Please design the moving half of a robot shoulder's end stop. It rides on the arm's reducer. Datum: joint axis and top of the reducer flange, z = 0; angles from the line toward the elbow.

It lies in a ring-shaped groove between the reducer's body, Ø90, and the arm's bore, Ø115.6. The cheek passes at z = 13. The flange's M4 screws sit every 30° from 0° on Ø102 and may be replaced by longer ones. Near −46° the arm has metal for a pocket out to radius 64. The arm is cast aluminium, A356-T6 with a yield of 185 MPa, and its face lies at z = 10.5.

A fixed Ø12 steel pin runs round the groove on radius 51.4, reaching down to z = 4.6. It stands at 180° at mid-range and works 112.5° either way. Contact should begin softly 1° past each limit, then end steel on steel. The final blow is 8.9 kN and must not rest on the screws. Quantity: 1,500 a year.

The dog fills the part of the turn that the pin never uses, an arc of about 115°, so one piece stops both directions. It is laser cut from 12 mm C45 plate, then milled and drilled.

Each end has a nose 3 mm thick at the top, hollowed to 6.25 mm radius so that the pin beds in it. The hollow is 1 mm deep and so 6.8 mm wide: 8.9 kN on 6.8 × 3 mm is about 440 MPa, above plain C45's yield of about 340, so a full blow may dent the nose a little. The hollows' centres lie on the pin's own radius, 51.4. Set square off the dog's ends they would lie on 51.8: the pin would arrive about 0.4 mm off centre, with only 0.25 mm of play, and strike the hollow's inner edge first, and the 440 MPa would not hold. Under each nose a milled recess holds a urethane pad standing 2.2 mm proud. The pin meets the pad 1° past the limit and the steel about 2.5° later.

The blow makes 457 N m about the joint. A lug 8 mm wide at −46.5°, reaching to radius 63, keys into the arm and takes it: 7.6 kN over 8 × 12 mm is 79 MPa in shear. The arm is the weaker side: the lug bears on it over only about 3.4 × 10.5 mm, which is about 213 MPa against the casting's yield of 185, so a full blow may press the pocket a little too. After one, check the dog for play. Three of the flange's screws, made longer and sunk 4 mm, only hold the dog down.

The model, in build123d:

```python
"""J2 stop dog."""

from math import acos, asin, atan2, cos, degrees, hypot, pi, radians, sin, tan
from typing import NamedTuple
from build123d import *

LIMITS = {"J1": (-170, 170), "J2": (-160, 65), "J3": (-52, 225), "J4": (-200, 200), "J5": (-135, 135), "J6": (-360, 360)}
REAR = (1, 0, 0)
UP = (0, 1, 0)
NEAR = (0, 0, 1)
FAR = (0, 0, -1)
CLEARANCE = {3: 3.4, 4: 4.5, 5: 5.5, 6: 6.6, 8: 9, 10: 11}
COUNTERBORE = {3: 6.2, 4: 8, 5: 9.5, 6: 11, 8: 15}


class Screws(NamedTuple):
    """A pattern of screws on a joint face; grip is the thickness under the heads."""
    points: list
    d: int
    length: int
    grip: float
    standard: str = "ISO4762"
    lock: str = "thread lock"


class Reducer(NamedTuple):
    """A hollow-shaft strain wave unit. Depth (down) and height (up to the output face) are measured from the underside of its flange."""
    size: int
    flange_d: float
    body_d: float
    depth: float
    height: float
    length: float
    bore: float
    shaft_d: float
    output_d: float
    input_d: float
    input_circle: float
    flange_screws: Screws
    output_screws: Screws


class Stop(NamedTuple):
    """A hard stop: the angles of the dog's middle and of its lug on the link, and the diameters of the pin."""
    middle: float
    lug: float
    point: float
    shank: float


def at(x, y, z, normal=NEAR, turn=0):
    """A work plane; its x lies along X, or along Y where it looks along X."""
    along = Vector(UP) if abs(normal[0]) == 1 else Vector(REAR)
    return Plane((x, y, z), along.rotate(Axis((0, 0, 0), normal), turn), normal)


def level(z, normal=NEAR):
    return at(0, 0, z, normal)


def polar(r, angle, about=(0, 0)):
    return about[0] + r * cos(radians(angle)), about[1] + r * sin(radians(angle))


def circle_of(d, count, start=0):
    return [polar(d / 2, start + 360 * k / count) for k in range(count)]


def oblong(x0, x1, y0, y1, r):
    return [(x0, y0, r), (x1, y0, r), (x1, y1, r), (x0, y1, r)]


SIZE_25 = Reducer(25, 115, 90, 27.5, 21, 55.5, 29, 35, 76, 42, 35.5, Screws(circle_of(102, 12), 4, 16, 9), Screws(circle_of(57, 12), 4, 16, 10.6))
SIZE_20 = Reducer(20, 95, 74, 25.5, 19, 51.5, 21, 26, 62, 34, 27.5, Screws(circle_of(84, 12, 15), 3, 14, 8), Screws(circle_of(46, 8), 4, 16, 10.6))
SIZE_17 = Reducer(17, 84, 64, 28.5, 20, 56.5, 19, 24, 54, 32, 25.5, Screws(circle_of(74, 12), 3, 14, 7), Screws(circle_of(40, 12), 3, 12, 8.1))
REDUCERS = {"J1": SIZE_25, "J2": SIZE_25, "J3": SIZE_20, "J4": SIZE_17}
FLANGE_ROOM = 0.6
STOP_OVERRUN = 1
BUFFER = 2.2
STOPS = {"J2": Stop(0, -46.5, 12, 18), "J3": Stop(180, 180, 9.5, 14)}
STOP_PAD, DOG_PLATE, DOG_NOSE, DOG_BED, DOG_LUG, LUG_ROOM = (4.5, 9, 7.5), 12, 3, 1, (5.5, 8), 0.15


def round_circles(circles, grow=0):
    """The outline drawn taut round circles (x, y, r), anticlockwise; a negative r is a hollow, 0 a sharp corner."""
    ways = [atan2(y2 - y1, x2 - x1) - acos((r1 - r2) / hypot(x2 - x1, y2 - y1))
            for (x1, y1, r1), (x2, y2, r2) in zip(circles, circles[1:] + circles[:1])]
    arcs = []
    for (x, y, r), before, after in zip(circles, ways[-1:] + ways, ways):
        sweep = (after - before) % (2 * pi) - (2 * pi if r < 0 else 0)
        arcs.append([polar(r + grow, degrees(before + sweep * k / 2), (x, y)) for k in range(3)])
    edges = []
    for (_, _, r), arc, following in zip(circles, arcs, arcs[1:] + arcs[:1]):
        edges += [Edge.make_three_point_arc(*arc)] if r else []
        edges.append(Edge.make_line(arc[2], following[0]))
    return Wire(edges)


def round_corners(corners, grow=0):
    """A polygon (x, y, corner radius), anticlockwise, its sides moved out by grow."""
    points, circles = [Vector(x, y) for x, y, _ in corners], []
    for k, (_, _, r) in enumerate(corners):
        a, b = (points[k] - points[k - 1]).normalized(), (points[(k + 1) % len(points)] - points[k]).normalized()
        r = r if a.cross(b).Z > 0 else -r
        centre = points[k] + Vector(a.Y + b.Y, -a.X - b.X) * ((grow - r) / (1 + a.dot(b)))
        circles.append((centre.X, centre.Y, r))
    return round_circles(circles)


def bar(corners, start, end, on=Plane.XY):
    """A polygon extruded without draft."""
    return on.location * Solid.extrude(Face(Pos(0, 0, start) * round_corners(corners)), (0, 0, end - start))


def spun(profile, on=Plane.XY):
    """A profile (r, z) revolved about the plane's normal."""
    return on.location * Solid.revolve(Face(Wire.make_polygon([(r, 0, z) for r, z in profile])), 360, Axis.Z)


def each(face, points):
    return [Plane(face.location * Pos(x, y)) for x, y in points]


def placed(location, face):
    return Plane(location * face.location)


def cut(face, points, profile):
    add([spun(profile, place) for place in each(face, points)], mode=Mode.SUBTRACT)


def point_of(d):
    return d / 2 * tan(radians(20))


def drill(face, points, d, depth):
    cut(face, points, [(0, 2), (d / 2, 2), (d / 2, -depth), (0, -depth - point_of(d))])


def spot_face(face, points, d, height):
    """A flat seat on the face, cleared to height above it."""
    cut(face, points, [(0, 0), (d / 2, 0), (d / 2, height), (0, height)])


def pocket(face, corners, height):
    add(bar(corners, 0, height, face), mode=Mode.SUBTRACT)


def face_off(face, x0, x1, y0, y1):
    add(bar(oblong(x0, x1, y0, y1, 0), 0, 8, face), mode=Mode.SUBTRACT)


def stop_radius(joint):
    """The middle of the groove between the reducer's body and the link."""
    return (REDUCERS[joint].body_d + REDUCERS[joint].flange_d + FLANGE_ROOM) / 4


def dog_lug(reducer, room=0):
    r, (proud, wide) = reducer.flange_d / 2, DOG_LUG
    return oblong(r - 4, r + proud + 2 * room, -wide / 2 - room, wide / 2 + room, 1.8)


def dog_angle(joint):
    """Half the angle of a stop dog, which fills what the range leaves of a turn."""
    low, high = LIMITS[joint]
    return 180 - (high - low) / 2 - STOP_OVERRUN - degrees(asin((BUFFER + STOPS[joint].point / 2) / stop_radius(joint)))


def dog_height(joint):
    return REDUCERS[joint].height - REDUCERS[joint].flange_screws.grip


def dog_screws(joint):
    """Those screws of the reducer's flange that also hold the dog; their heads are sunk."""
    screws, middle = REDUCERS[joint].flange_screws, Vector(polar(1, STOPS[joint].middle))
    under = [point for point in screws.points if middle.get_angle(Vector(point)) < dog_angle(joint) - 10]
    return Screws(under, screws.d, 25, REDUCERS[joint].height - screws.d)


def dog_outline(joint):
    reducer, stop = REDUCERS[joint], STOPS[joint]
    half, bed = dog_angle(joint) + degrees(DOG_BED / stop_radius(joint)), stop.point / 2 + 0.25
    beyond = dog_angle(joint) + degrees(asin(bed / stop_radius(joint)))  # the hollows' centres lie on the pin's path
    with BuildSketch() as dog:
        with BuildLine():
            inside, outside = [CenterArc((0, 0), r, stop.middle - half, 2 * half) for r in (reducer.body_d / 2 + 0.5, (reducer.flange_d + FLANGE_ROOM) / 2 - LUG_ROOM)]
            Line(inside @ 0, outside @ 0)
            Line(inside @ 1, outside @ 1)
        make_face()
        add(Rot(0, 0, stop.lug) * Face(round_corners(dog_lug(reducer))))
        with Locations([Rot(0, 0, stop.middle + way * beyond) * Pos(stop_radius(joint), 0) for way in (1, -1)]):
            Circle(bed, mode=Mode.SUBTRACT)
    return dog.face().outer_wire()


def dog_ends(joint):
    """The middles of the dog's ends on its underside, x pointing away from the dog."""
    return [Rot(0, 0, STOPS[joint].middle + way * dog_angle(joint)) * Pos(stop_radius(joint), 0) * Rot(0, 0, way * 90) for way in (1, -1)]


joint = "J2"

screws, top, outline = dog_screws(joint), dog_height(joint), dog_outline(joint)
seat, box = level(top - screws.d), outline.bounding_box()
with BuildPart() as dog:
    extrude(Face(outline), DOG_PLATE, NEAR)
    if top < DOG_PLATE:
        face_off(level(top), box.min.X - 1, box.max.X + 1, box.min.Y - 1, box.max.Y + 1)
    spot_face(seat, screws.points, COUNTERBORE[screws.d], screws.d)
    for end in dog_ends(joint):
        pocket(placed(end, level(top - DOG_NOSE, FAR)), oblong(BUFFER - STOP_PAD[2], 7, -9.5, 9.5, 4.3), top - DOG_NOSE)
    drill(seat, screws.points, CLEARANCE[screws.d], top - screws.d + 0.5)

result = dog.part
```
